- Insulating base for a servo motor's power contacts, between the frame and a screwed cable outlet. 200 V class.
- Origin: outlet's centre on the flat frame top; x rearward, z up.
- Frame: window 7.4 x 13 with 2 mm corners at (5, 0); locating pin 2 across, 2.25 high, at (-4, 7). The top ends at y = -12.5, in a flute.
- Phase tabs 1.2 x 0.6 with 1.3 wide roots, at x = 4.1, y = -4.2, 0 and 4.2, tops at 8.5. They come from below.
- Earth blade 0.6 x 2.8 at (-0.1, -4.5), top at 10.5; its screw head, 5 across and 3 high, at (-3.8, -5.5).
- Outlet plate 19.4 x 25.6, M2 screws at (±7.2, ±10.3). The frame can be tapped only at y = -10.3.
- Plug: x -1.3 to 5.7, y ±6.8; it may be slotted. Reversed, it must touch no phase tab.
- No wall under 0.8. 50,000 a year.

The earth screw's head sets the thickness. It stands 3 mm high, needs 0.2 of air and then a 0.8 roof, so the plate is 4 mm. I mould it in flame-retardant, glass-filled PBT, which holds pressed-in contacts.

The phase slots are 0.08 narrower than the tabs' roots, so the tabs stay put until they are soldered. The earth blade is already screwed to the frame, so its slot has 0.1 of play all round.

A skirt 1.6 deep and 0.9 thick lines the window and puts plastic between the phase contacts and the frame's edge. It also places the socket, together with a hole for the locating pin.

Two outlet screws pass through into the frame. The other two find M2 brass inserts in 3 mm holes.

An L-shaped fence, 6.5 high, stands round one phase tab and fits a slot in the plug. A reversed plug lands on it, 2 mm above the phase tabs.

That alone is not enough. Fence and earth blade carry the reversed plug only at y below -1.6, so without more it would tip about 18° and touch the phase tab at y = 4.2. A second wall, 1 thick and 6.5 high, therefore stands from x = 3.2 to 5.7 and y = 5.8 to 6.8, and holds up the other side. I ask the plug's designer for a slot to suit: that corner cut away from x = 3.05 and y = 5.65 outward, 6.8 deep.

CAD program (CadQuery, mm):

```python
"""Power socket."""

import cadquery as cq

SIDE = 60
CLOCK_D, CLOCK_L, CLOCK_AT, CLOCK_TIP, CLOCK_PLAY = 2, 5, 58.5, 27.25, 0.1  # the frame's locating pin; its tip is measured from the motor's axis
M2_CLEAR = 2.2
POWER = dict(plate=(19.4, 25.6), screws=(14.4, 20.6))
POWER_AT, SOCKET_T, SOCKET_STEP = (62.5, -7), 4, 0.5
PLATE_R = 2.2
INSERT_D = 3
WINDOW_AT, WINDOW, WINDOW_R, SKIRT, SKIRT_WALL, SKIRT_PLAY = 67.5, (13, 7.4), 2, 1.6, 0.9, 0.15
PHASE_AT = 66.6
PHASE_PITCH = 4.2
EARTH_H = 6.5
CONTACT_T = 0.6
PHASE_ROOT = 1.3
PHASE_GRIP = 0.08
EARTH_AT = (58.7, -12.5)
EARTH_W = 4.8
BLADE_W = 2.8
BLADE_AT = 3.4
EARTH_ROOM = (5.8, 3.2)
FENCE_AT = (1.6, -1.6)
FENCE_T = 1
PROP_AT = (3.2, 5.8)  # the second wall's inner corner, clear of the fence's slot in a reversed plug
PLUG_REAR = 5.7
PLUG_W = 13.6
PHASE_PINS = [POWER_AT[1] + k * PHASE_PITCH for k in (-1, 0, 1)]
POWER_SCREWS = [(i * POWER["screws"][0] / 2, j * POWER["screws"][1] / 2) for i in (-1, 1) for j in (-1, 1)]
IN_FRAME, IN_INSERTS = [p for p in POWER_SCREWS if p[1] < 0], [p for p in POWER_SCREWS if p[1] > 0]  # the frame's wall is thick enough to tap on one side only


def on_top(z, x):
    """A point of the frame's top, in the power socket's coordinates."""
    return z - POWER_AT[0], x - POWER_AT[1]


WINDOW_SPOT, CLOCK_SPOT, EARTH_SPOT = on_top(WINDOW_AT, POWER_AT[1]), on_top(CLOCK_AT, 0), on_top(*EARTH_AT)
BLADE_SPOT = (EARTH_SPOT[0] + BLADE_AT + CONTACT_T / 2, EARTH_SPOT[1] + (EARTH_W - BLADE_W) / 2)
PHASE_SPOTS = [on_top(PHASE_AT, x) for x in PHASE_PINS]


def rounded(length, width, radius, at):
    """A rectangle with round corners, centred on a point."""
    sketch = cq.Sketch().push([at]).rect(length, width).reset().vertices().fillet(radius).reset()
    return cq.Workplane("XY").placeSketch(sketch)


def socket_plate():
    """It stands out a step beyond the outlet's plate, except at the flute."""
    length, width = POWER["plate"]
    outline = rounded(length + 2 * SOCKET_STEP, width + SOCKET_STEP, PLATE_R, (0, SOCKET_STEP / 2))
    return outline.extrude(SOCKET_T, taper=1)


def socket_pockets():
    """Under the socket: room for the earth screw and its contact, and the clock pin's hole"""
    width, height = EARTH_ROOM
    length = width / 2 + BLADE_AT + CONTACT_T + 0.2
    room = rounded(length, width, 0.5, (EARTH_SPOT[0] + (length - width) / 2, EARTH_SPOT[1])).extrude(height, taper=0.5)
    pin = (
        cq.Workplane("XY")
        .pushPoints([CLOCK_SPOT])
        .circle((CLOCK_D + CLOCK_PLAY) / 2)
        .extrude(CLOCK_TIP + CLOCK_L - SIDE / 2 + 0.5)
    )
    return room.union(pin)


def fence():
    """A wall round two sides of the phase tab at y = -4.2, which also lengthens the creepage to earth, and a second one beyond the tab at y = 4.2. Together they hold up a reversed plug, 2 mm above the phase tabs"""
    x, y = FENCE_AT
    px, py = PROP_AT
    return (
        cq.Workplane("XY", origin=(0, 0, SOCKET_T))
        .polyline([(x, y), (x, -PLUG_W / 2), (x + FENCE_T, -PLUG_W / 2), (x + FENCE_T, y - FENCE_T), (PLUG_REAR, y - FENCE_T), (PLUG_REAR, y)])
        .close()
        .polyline([(px, py), (PLUG_REAR, py), (PLUG_REAR, PLUG_W / 2), (px, PLUG_W / 2)])
        .close()
        .extrude(EARTH_H, taper=0.5)
    )


# a skirt lies in the frame's window
skirt, hollow = [
    rounded(WINDOW[1] - 2 * inset, WINDOW[0] - 2 * inset, WINDOW_R - inset, WINDOW_SPOT).extrude(-SKIRT)
    for inset in (SKIRT_PLAY, SKIRT_PLAY + SKIRT_WALL)
]

socket = socket_plate().union(fence()).union(skirt.cut(hollow)).cut(socket_pockets())

holes = (
    cq.Workplane("XY")
    .pushPoints(IN_FRAME)
    .circle(M2_CLEAR / 2)
    .extrude(SOCKET_T)
    .pushPoints(IN_INSERTS)
    .circle(INSERT_D / 2)
    .extrude(SOCKET_T)
    .pushPoints(PHASE_SPOTS)
    .rect(PHASE_ROOT - PHASE_GRIP, CONTACT_T - 0.02)
    .extrude(SOCKET_T)
    .pushPoints([BLADE_SPOT])
    .rect(CONTACT_T + 0.2, BLADE_W + 0.2)
    .extrude(SOCKET_T)
)

result = socket.cut(holes)
```
